- A prosthetic thumb swings about this part, and pressing it from below unlocks the swing. Heights are from the wrist face, z = 0; nothing may stand below that.
- Wrist platform: underside at z = 3, with a plain plastic bush of 4.04 mm bore up to z = 7.75.
- Thumb carrier: 4.0 mm bore from z = 7.75 to 12.
- Lock arm: 3 mm thick, M3 thread, resting on the carrier at z = 12. It has to rise by 1.8 mm and no further.
- It goes in last, from below.
- Spring on the arm: 4 N at rest, 6.5 N pressed. Side load when the locked thumb is pushed sideways: up to about 80 N.
- Sweat and splashes; a fingertip works it.
- 120 a year.

Pivot and push button share one axis, so one turned pin does both jobs. It is of stainless 316L, which resists sweat and runs in the plastic bush. 303 would be easier to turn, but its sulphur lets pits start.

The stem is 3.97 mm, free to turn and slide in both bores. It ends in a shoulder that seats on the lock arm's underside at z = 12, and an M3 thread goes into the arm. A relief of 2.3 mm, 1.1 mm long, lets the thread run out so that the shoulder seats fully.

The head is 9 mm across, broad enough to press and too wide for the bush. It is 1 mm thick and lies at z = 0.2 to 1.2. The platform is 1.8 mm above it, so the head itself ends the stroke, and nothing has to be adjusted.

A broached socket for a 1.5 mm hex key, 2 mm deep, lets it be screwed in from below. Pressed home, the head rubs on the platform as the thumb swings, and one way round that works to unscrew it; a plain thread could come loose, and the thumb would lose its lower pivot. So a small drop of medium thread locker goes on the clean thread, and none on the stem, which has to slide. The thread passes through the carrier's bore with 0.5 mm to spare all round, so the drop isn't wiped off on the way in. It has to cure before the thumb is swung, and the hex key can still undo it.

The part in OpenSCAD (millimetres):

```openscad
/*
Lock button. The thumb's lower pivot: a flat head to press, a stem, and a thread in the lock arm.

The part's z = 0 is the head's underside, 0.2 above the wrist face; CARRIER_FOOT_Z and PLATFORM_Z count from the wrist face.
Stainless 316L; fitted with medium thread locker on the thread, none on the stem.
*/

$fn = 96;
eps = 0.01;

LEAD_IN = 0.3;
HEX_KEY = 1.53;
HEX_DEPTH = 2;
CARRIER_FOOT_Z = [7.75, 12];
LOCK_TRAVEL = 1.8;
LOCK_ARM_T = 3;
LOCK_BUTTON = 9;
LOCK_BUTTON_T = 1;
LOCK_STEM = 3.97;
LOCK_THREAD = 3;
LOCK_RELIEF = [2.3, 1.1];  // diameter, length
PLATFORM_Z = [3, 9.5];

LOCK_BUTTON_Z = PLATFORM_Z[0] - LOCK_TRAVEL - LOCK_BUTTON_T;
LOCK_SHOULDER = CARRIER_FOOT_Z[1] - LOCK_BUTTON_Z;
LOCK_END = LOCK_SHOULDER + LOCK_ARM_T;

// A broached socket below z = 0, with its pilot hole.
module hex_socket() {
    translate([0, 0, -HEX_DEPTH])
        cylinder(r = HEX_KEY / 2 / cos(30), h = HEX_DEPTH + eps, $fn = 6);
    translate([0, 0, -HEX_DEPTH - 0.5])
        cylinder(d = round(HEX_KEY * 10) / 10, h = HEX_DEPTH + 0.5);
}

module button() {
    difference() {
        rotate_extrude()
            polygon([
                [0, 0],
                // head
                [LOCK_BUTTON / 2 - LEAD_IN, 0],
                [LOCK_BUTTON / 2, LEAD_IN],
                [LOCK_BUTTON / 2, LOCK_BUTTON_T],
                // stem
                [LOCK_STEM / 2, LOCK_BUTTON_T],
                [LOCK_STEM / 2, LOCK_SHOULDER],
                // relief
                [LOCK_RELIEF[0] / 2, LOCK_SHOULDER],
                [LOCK_RELIEF[0] / 2, LOCK_SHOULDER + LOCK_RELIEF[1]],
                // thread
                [LOCK_THREAD / 2, LOCK_SHOULDER + LOCK_RELIEF[1]],
                [LOCK_THREAD / 2, LOCK_END - LEAD_IN],
                [LOCK_THREAD / 2 - LEAD_IN, LOCK_END],
                [0, LOCK_END]
            ]);
        mirror([0, 0, 1])
            hex_socket();
    }
}

button();
```
